The top cross bar of a folding deck chair holds the back rails apart and takes the pull of the hanging cloth, which wraps round it as a loose sleeve 460 mm wide. The inner faces of the rails are 511.2 mm apart, with round-ended mortises of 32 x 14 mm, 16.5 mm deep, long side along the rails and centred on the bar; the rails themselves are 40 mm deep. With a 110 kg sitter the cloth pulls with about 1,000 N, spread along the bar and roughly 20° off the line of the rails. The chair stands outdoors and 1,500 bars are made a year.

Most of the pull runs along the rails, so the bar lies flat with its 45 mm width that way and 21 mm across. Of 1,000 N at 20°, 940 N acts on the width and 340 N on the thickness. Spread over the cloth's 460 mm in the middle of the 511 mm span, these give 66 and 24 Nm, or about 9.7 and 7.5 MPa: 17 MPa in the worst corner, against 75 MPa or more for clear acacia.

The edges have a 4 mm radius, so the cloth doesn't bend over a sharp corner. The bar is sawn from moulded stock, and each tenon is routed with its shoulder. A tenon of 31.8 x 13.8 mm leaves 0.1 mm of glue all round; at 16 mm long it stops 0.5 mm short of the mortise's floor, so the shoulder closes. Its end has a 1 mm lead-in. The wood is oiled, except where it is glued.

The model, in FreeCAD:

```python
"""Head bar."""

import FreeCAD as App
import Part
from FreeCAD import Vector

WIDTH = 600
RAIL_T = 21
BAR_W, BAR_T, BAR_R = 45, 21, 4
MORTISE_W = 32
MORTISE_T = 14
TENON_L, GLUE_GAP, LEAD_IN = 16, 0.2, 1
SPACER_T = 2
PLAY = 0.4
RAIL_PITCH = RAIL_T + SPACER_T + PLAY
PROP_IN = WIDTH - 2 * RAIL_T  # width inside each frame
BACK_IN = PROP_IN - 2 * RAIL_PITCH
length = BACK_IN

end = length / 2 + TENON_L
r = (MORTISE_T - GLUE_GAP) / 2
c = (MORTISE_W - GLUE_GAP) / 2 - r
slot = Part.Wire([
    Part.LineSegment(Vector(-end, -c, -r), Vector(-end, c, -r)).toShape(),
    Part.Arc(Vector(-end, c, -r), Vector(-end, c + r, 0), Vector(-end, c, r)).toShape(),
    Part.LineSegment(Vector(-end, c, r), Vector(-end, -c, r)).toShape(),
    Part.Arc(Vector(-end, -c, r), Vector(-end, -c - r, 0), Vector(-end, -c, -r)).toShape(),
])
tenons = Part.Face(slot).extrude(Vector(2 * end, 0, 0))
end_edges = [e for e in tenons.Edges if abs(abs(e.CenterOfMass.x) - end) < 1e-4]
tenons = tenons.makeChamfer(LEAD_IN, end_edges)

bar = Part.makeBox(length, BAR_W, BAR_T, Vector(-length / 2, -BAR_W / 2, -BAR_T / 2))
long_edges = [e for e in bar.Edges if abs(e.CenterOfMass.x) < 1e-4]
bar = bar.makeFillet(BAR_R, long_edges)
bar = bar.fuse(tenons).removeSplitter()

result = bar
Part.show(result)
```
